A folding footplate on a wheelchair hangs from two uprights, one at each side. Heights here are measured along the upright from the footplate's pivot.

- At the top, a 12.7 mm aluminium bracket lies against its outer side. Two M6 screws come through the bracket at 205 and 248 mm.
- An M8 pivot bolt passes through at 0.
- A stop pin with an M6 thread stands on the outer side at -24 mm.
- The upright leans back by 6 degrees toward its top.
- Each upright takes 500 N downward, 104 mm ahead of the pivot. The stop pin carries the resulting moment.
- Shoes and wet floors.
- 20 a year.

Every neighbour bolts against a flat side, so square bar does the job with only sawing, drilling, tapping and a rounding cutter run along its four long edges, which are sharp on stock bar. I take 19.05 mm 6061-T6 with 3 mm corners, anodised against wet shoes.

The load bends it most at the lower bracket screw. The lean adds 21 mm to the lever there, so 500 × 0.125 = 62.5 N m. The M6 hole runs through the middle of the depth, where bending stress is low. With the rounded corners, that leaves about 1,050 mm³ of section modulus, and 60 MPa.

The bar is 296 mm long. It runs 14 mm past the upper screw and 10 mm past the stop pin, to leave metal round both threads. The pivot hole is a plain 8.2 mm; the other three are tapped M6 right through, which gives the screws a long thread in aluminium.

The model, in FreeCAD:

```python
"""Footrest hanger."""

import FreeCAD as App
import Part
from FreeCAD import Vector

HANGER_W = 19.05
HANGER_UP = 262
HANGER_DOWN = 34
HANGER_SCREWS = (205, 248)
STEP_PIN = 24

bar = Part.makeBox(
    HANGER_W,
    HANGER_W,
    HANGER_DOWN + HANGER_UP,
    Vector(-HANGER_W / 2, -HANGER_W / 2, -HANGER_DOWN),
)
long_edges = [e for e in bar.Edges if e.BoundBox.ZLength > HANGER_W]
bar = bar.makeFillet(3, long_edges)

holes = [
    Part.makeCylinder(d / 2, 2 * HANGER_W, Vector(0, -HANGER_W, z), Vector(0, 1, 0))
    for d, z in ((8.2, 0), (6, -STEP_PIN), *((6, z) for z in HANGER_SCREWS))
]

result = bar.cut(holes)
Part.show(result)
```
